Please design the post that holds a quadcopter's two body plates 28 mm apart. Eight go into each craft, so we need 16,000 a year, all alike.

M3 screws come through the plates from both ends. They reach between 4.5 and 6 mm into the post. The posts stand upright between flat faces, and the assembler holds each one by hand while its screw is driven.

The battery on the upper plate presses with up to 38 N. Assume that a hard landing on one corner puts all of it on a single post. On the two rear posts, a flexible sleeve with a 5.6 mm bore is pushed over the top 12 mm and must stay there by its own grip. The craft flies outdoors in dust and damp grass, and every gram counts.

At 16,000 a year, a round post from bar suits a lathe. I choose 6061-T6 aluminium, black anodised against damp.

The load is small. At the waist, the section around the drilled hole is π × (2.5² − 1.25²) = 14.7 mm², so 38 N gives 2.6 MPa. The threads set the size instead. Each end is 6 mm across for 7 mm and tapped M3 to 7.5 mm, which leaves 1.5 mm beyond the longest screw. The drill runs on to 9.5 mm to give the tap room.

Between the ends, the post drops to 5 mm to save mass. The full thread stops 0.5 mm before the post is down to that width. The ends are knurled for the fingers. The 5.6 mm sleeve stretches over a 6 mm end and can close a little behind it, which helps it stay on. Both ends are alike, so the post can't be fitted upside down.

CAD program (build123d, mm):

```python
"""Standoff. Both ends are knurled and tapped M3."""

from build123d import *

POST_H = 28
POST_D, POST_WAIST_D, POST_END, POST_THREAD = 6, 5, 7, 7.5
UP = (Align.CENTER, Align.CENTER, Align.MIN)


def turned(profile):
    """The face that is revolved for a profile of (radius, z) corners."""
    return Plane.XZ * Face(Wire.make_polygon(profile))


end, waist, c = POST_D / 2, POST_WAIST_D / 2, 0.3
half = [(end - c, 0), (end, c), (end, POST_END), (waist, POST_END + 1)]
with BuildPart() as post:
    revolve(turned([(0, 0)] + half + [(r, POST_H - z) for r, z in reversed(half)] + [(0, POST_H)]), Axis.Z)
    for face in (Plane.XY, Plane((0, 0, POST_H), z_dir=(0, 0, -1))):
        with Locations(face):
            Cylinder(1.5, POST_THREAD, align=UP, mode=Mode.SUBTRACT)
            Cylinder(1.25, POST_THREAD + 2, align=UP, mode=Mode.SUBTRACT)

result = post.part
```
